The nut that holds a fishing reel's crank arm must not loosen when the crank is jerked. Design the piece that secures it.

- The nut is a hexagon, 12 mm across flats and 3.6 mm high, seated on the arm's flat outer face. Above the hexagon it is round, 10.6 mm across.
- The arm has a threaded hole for an M2.5 × 4 screw, 13.4 mm from the nut's axis. The screw's head is 5 mm across.
- The nut may stop at any angle when tight. It should need little turning, back or on, to be secured.
- It can try to turn with as much as 2 N·m, the torque it was tightened with.
- The owner removes it with a screwdriver; fingers and line pass over it.
- It is in full view, in salt spray. 20,000 a year.

A plate that drops over the nut and is screwed to the arm locks it without loading its thread. With a plain hexagon hole the nut would fit only every 60°. I cut two hexagons turned by 30°, which makes twelve points, so the nut never has to move more than 15° to the nearest fit.

The hole is 12.2 mm across flats, 0.2 mm over the nut. Round it the plate has a 9 mm radius, leaving nearly 2 mm outside the points. It narrows to a 4.4 mm radius at the screw, which covers the 5 mm head. The screw's hole is 2.8 mm.

At 2 N·m the screw holds 2 / 0.0134 = 150 N, or 40 MPa on the plate's 1.5 mm edge. Brass C260 is ample for that, blanks cleanly and takes chrome. The upper outer edge is rounded by 0.4 mm, so it doesn't catch fingers or line.

The part in CadQuery (millimetres):

```python
"""Lock plate."""

from math import acos, cos, degrees, radians, sin
import cadquery as cq


def polar(r, angle, centre=(0, 0)):
    return centre[0] + r * cos(radians(angle)), centre[1] + r * sin(radians(angle))


SHEET = 1.5
NUT_AF = 12
LOCK_R = 13.4


def link(r0, r1, length):
    """Two circles along x and their tangents."""
    a = degrees(acos((r0 - r1) / length))
    return (
        cq.Workplane("XY")
        .moveTo(*polar(r0, a))
        .threePointArc((-r0, 0), polar(r0, -a))
        .lineTo(*polar(r1, -a, (length, 0)))
        .threePointArc((length + r1, 0), polar(r1, a, (length, 0)))
        .close()
    )


# twelve points for the nut's corners
nut = cq.Workplane("XY").polygon(6, (NUT_AF + 0.2) / cos(radians(30))).extrude(SHEET)
nut = nut.union(nut.rotate((0, 0, 0), (0, 0, 1), 30))

result = (
    link(9, 4.4, LOCK_R)
    .extrude(SHEET)
    .faces(">Z")
    .edges()
    .fillet(0.4)
    .cut(nut)
    .faces(">Z")
    .workplane(origin=(0, 0, SHEET))
    .pushPoints([(LOCK_R, 0)])
    .hole(2.8)
)
```
